This lever hangs one rear corner of a mower's lifting deck and is worked by a push-pull link. With the pivot axis as datum and the link's M10 pin 65 mm straight above it, the deck's pin lies 170 mm away to the rear, 18° below the horizontal; from there the lever swings 20° forward and 25° back. An M16 bolt clamps it to the end of a 20 mm sleeve that turns in the frame, with a rail 4 mm beyond its outer face, and the deck's lug turns on an 8 mm long sleeve held by an M8 bolt put in from the inner side. If the deck jams, the link brings 2,500 N; grass and water reach every joint, and 800 levers are used a year.

A jam puts 2,500 × 65 / 170 = 956 N on the deck's pin and 163 N m at the pivot. A flat bell crank carries that in its own plane, so it can be laser-cut from S235 plate without a weld.

The deck's bolt settles the thickness. Its hole is tapped M8, so the deck can be hung from inside with one spanner and no nut to hold behind the lever. Plate of 8 mm gives the thread one full diameter of engagement. The hole is drilled and tapped in a jig after cutting.

The hub is 40 mm across. With its 16.5 mm hole it has a section modulus of 1,980 mm³, so the stress is 82 MPa. Both arms taper toward their pins, to end radii of 18 and 15 mm, as the moment falls. A 15 mm fillet joins them on the loaded inner side. The lever is deburred and powder coated.

CAD program (FreeCAD, mm):

```python
"""Rear crank."""

import math
import FreeCAD as App
import Part
from FreeCAD import Vector

CRANK_T = 8
CLEAR = {3: 3.4, 4: 4.5, 5: 5.5, 6: 6.6, 8: 9, 10: 11, 12: 13, 16: 16.5, 20: 20.5}  # holes for bolts
LEAN = 10
DROOP = 8
PIN_ARM = 65
LIFT_ARM = 170
EAR_HOLE = 10.4


def polar(r, degrees, centre=(0, 0)):
    return centre[0] + r * math.cos(math.radians(degrees)), centre[1] + r * math.sin(math.radians(degrees))


def lever(a, ra, b, rb, t):
    """Two round ends joined by their tangents."""
    heading = math.degrees(math.atan2(b[1] - a[1], b[0] - a[0]))
    flank = math.degrees(math.acos((ra - rb) / math.dist(a, b)))

    def point(r, degrees, centre):
        return Vector(-t / 2, *polar(r, degrees, centre))

    a1, a2 = point(ra, heading + flank, a), point(ra, heading - flank, a)
    b1, b2 = point(rb, heading - flank, b), point(rb, heading + flank, b)
    outline = Part.Wire([
        Part.Arc(a1, point(-ra, heading, a), a2).toShape(),
        Part.LineSegment(a2, b1).toShape(),
        Part.Arc(b1, point(rb, heading, b), b2).toShape(),
        Part.LineSegment(b2, a1).toShape(),
    ])
    return Part.Face(outline).extrude(Vector(t, 0, 0))


def pierce(plate, t, *holes):
    """Round holes through a plate about the YZ plane, as (diameter, y, z)."""
    drills = [Part.makeCylinder(d / 2, t + 2, Vector(-t / 2 - 1, y, z), Vector(1, 0, 0)) for d, y, z in holes]
    return plate.cut(drills)


LIFT_EYE = polar(LIFT_ARM, -DROOP - LEAN)  # on a crank that stands upright


def bell_crank(height, *holes):
    shape = lever((0, 0), 20, (0, height), 18, CRANK_T)
    shape = shape.fuse(lever((0, 0), 20, LIFT_EYE, 15, CRANK_T)).removeSplitter()
    corner = min(shape.Edges, key=lambda e: e.CenterOfMass.distanceToPoint(Vector(0, 20, 15)))
    shape = shape.makeFillet(15, [corner])
    return pierce(shape, CRANK_T, (CLEAR[16], 0, 0), (EAR_HOLE, 0, PIN_ARM), (8, *LIFT_EYE), *holes)


result = bell_crank(PIN_ARM)
Part.show(result)
```
